Two of these carry the 4 mm rotor shaft of a washing-machine drain pump, which makes 1,000,000 a year. Each supports up to 5 N of side load at 3,000 rpm, in a closed space next to 90 °C water where nobody can add oil. Measured from the mouth of its seat, the hole is 9.4 mm across for 3.5 mm and then 7.4 mm down to a floor at 6 mm; an O-ring of 7 × 1.5 mm must fit between bearing and seat, and an 8 mm thrust washer on the shaft may run against the face at the mouth.

With no chance to oil it, the bearing has to bring its own: sintered bronze with its pores filled with oil. Pressed powder gives the finished shape, since a plain flanged bush lifts straight out of the die.

The load is mild. With 0.3 mm chamfers the 6 mm long bore carries on 5.4 mm, so the pressure is 5 / (4 × 5.4) = 0.23 MPa. At 0.63 m/s that makes 0.15 MPa·m/s, about a tenth of what such bronze usually stands.

The bore is 4.05 mm, for 0.05 mm of running play. The 9.2 mm flange is 1.5 mm thick and gives the washer a full face to run on.

The 7.1 mm stem leaves 1.15 mm for the O-ring's 1.5 mm cord. The squeezed ring centres the bush, keeps it from turning and lets it line up with the shaft.

The model, in FreeCAD:

```python
"""Bearing."""

import FreeCAD as App
import Part
from FreeCAD import Vector

SHAFT_D = 4
BEARING_D = 9.2
BEARING_L = 6
BEARING_BORE = SHAFT_D + 0.05
BEARING_FLANGE = 1.5
BEARING_STEM = 7.1

# Oil-filled bush; its flange takes the thrust, and an O-ring on its stem centres it and keeps it from turning
flange = Part.makeCylinder(BEARING_D / 2, BEARING_FLANGE)
stem = Part.makeCylinder(BEARING_STEM / 2, BEARING_L)
bore = Part.makeCylinder(BEARING_BORE / 2, BEARING_L + 2, Vector(0, 0, -1))
bearing = flange.fuse(stem).cut(bore).removeSplitter()

bore_edges = [
    e
    for e in bearing.Edges
    if isinstance(e.Curve, Part.Circle) and abs(e.Curve.Radius - BEARING_BORE / 2) < 1e-6
]
bearing = bearing.makeChamfer(0.3, bore_edges)

result = bearing
Part.show(result)
```
